One sliding spool, worked by hand from below, decides whether a glass lifter's suction cups grip or let go. Heights are from the valve body's lower face.

The body is 72 mm tall. Its bore is 12 mm at both ends and 10 mm from 26 to 46 mm, with 30° cones between; a 10 mm guide bush fills the top 10 mm. Ports of 3.8 mm open at 22 mm (tank), 36 mm (cups) and 54 mm (vent). Pushed in, the cups are vented and the tank is shut; pulled down 10 mm, tank and cups join. No seal may cross a port.

A sprung 3.5 mm ball at 57 mm marks both positions. When pulled, a pawl nose at -42 to -37 mm must lock the handle against a 200 N push. Pushed in, the top must reach 86 mm to press a switch. The handle passes a 16 mm hole. Rain; 400 a year.

Two O-rings take turns in the narrow seat. Pushed in, the lower one at 31.5 mm shuts off the tank, while the upper one at 50.5 mm hangs free in the wide bore and vents the cups. Pulled 10 mm, the lower ring leaves the seat and the upper one sits at 40.5 mm, above the cups' port. The lower ring passes the tank port only in the wide bore, where it touches nothing, so no seal rubs over a port. A third ring, at 16 mm, seals the bottom. Between the seat rings a 7 mm waist lets air pass.

Spool and handle are one turned piece, so no joint can work loose. Stainless 420 resists rain, and can be hardened against ball and pawl and then ground.

The 14 mm handle's shoulder stops the push; an E-clip groove at 82 mm stops the pull. Two round grooves, 10 mm apart, take the ball. A groove 8 mm wide and 2 mm deep takes the pawl. Lower down, a 10 mm waist gives finger and thumb a hold. The stem ends at 86 mm for the switch.

The part in CadQuery (millimetres):

```python
"""Valve spool. Spool and handle in one: pushed in, the lower seat ring shuts the tank and the pads are vented; pulled out, the upper one shuts the vent."""

import cadquery as cq

CLIP_GROOVE = {6: 0.75, 8: 1.05}  # DIN 6799: diameter and width
VALVE_X, VALVE_Z, VALVE_TRAVEL, VALVE_HANDLE_D, VALVE_HANDLE_L = -55, 325, 10, 14, 83
HANDLE_WAIST = (10, -72, -46)  # for finger and thumb: diameter, from, to
VALVE_H = 72
VALVE_BORE = 12
SEAT_BORE = 10
PADS_PORT = 36
DETENT = 57
SPOOL_TIP, SPOOL_STEPS = VALVE_H + VALVE_TRAVEL + 4, (18.5, 53)
SPOOL_LAND_D, SPOOL_NECK_D, SPOOL_STEM_D = VALVE_BORE - 0.06, SEAT_BORE - 0.2, SEAT_BORE - 0.06
SPOOL_ROUNDS = [(SPOOL_LAND_D, 0, SPOOL_STEPS[0]), (SPOOL_NECK_D, *SPOOL_STEPS), (SPOOL_STEM_D, SPOOL_STEPS[1], SPOOL_TIP)]
GLAND_DEPTH = 1.3
STEM_RING = 16
SEAT_RINGS = (31.5, 50.5)
SPOOL_GROOVES = [(VALVE_BORE - 2 * GLAND_DEPTH, STEM_RING - 1, 2), *[(SEAT_BORE - 2 * GLAND_DEPTH, z - 1, 2) for z in SEAT_RINGS],
                 (7, PADS_PORT - 2, 14), (8, VALVE_H + VALVE_TRAVEL, CLIP_GROOVE[8])]  # O-rings, waist, DIN 6799 8
DETENT_D = SPOOL_STEM_D - 0.8
DETENT_R = 2.5
PAWL_REACH = 8
PAWL_NOSE = (-21, -16)
PAWL = (VALVE_X + VALVE_HANDLE_D / 2 + PAWL_REACH, 304)
PAWL_GROOVE = (10, PAWL[1] + PAWL_NOSE[0] - 0.5 + VALVE_TRAVEL - VALVE_Z, 8)  # in the handle


waist, low, high = HANDLE_WAIST
flank = (VALVE_HANDLE_D - waist) / 2
spool = (
    cq.Workplane("XZ")
    .polyline([
        (0, -VALVE_HANDLE_L),
        (VALVE_HANDLE_D / 2, -VALVE_HANDLE_L),
        (VALVE_HANDLE_D / 2, low),
        (waist / 2, low + flank),
        (waist / 2, high - flank),
        (VALVE_HANDLE_D / 2, high),
        (VALVE_HANDLE_D / 2, 0),
        (0, 0),
    ])
    .close()
    .revolve(360, (0, 0), (0, 1))
    .edges("%CIRCLE").edges(cq.selectors.RadiusNthSelector(0)).fillet(3)
    .faces("<Z").edges().chamfer(1.5)
)
for d, z0, z1 in SPOOL_ROUNDS:
    spool = spool.union(cq.Workplane("XY", origin=(0, 0, z0)).circle(d / 2).extrude(z1 - z0))
spool = spool.faces(">Z").edges().chamfer(0.6)

for d, z, width in SPOOL_GROOVES + [PAWL_GROOVE]:
    spool = spool.cut(cq.Workplane("XY", origin=(0, 0, z)).circle(d / 2 + 5).circle(d / 2).extrude(width))
for z in (DETENT, DETENT + VALVE_TRAVEL):
    spool = spool.cut(
        cq.Workplane("XZ").moveTo(DETENT_D / 2 + DETENT_R, z).circle(DETENT_R).revolve(360, (0, 0), (0, 1))
    )

result = spool
```
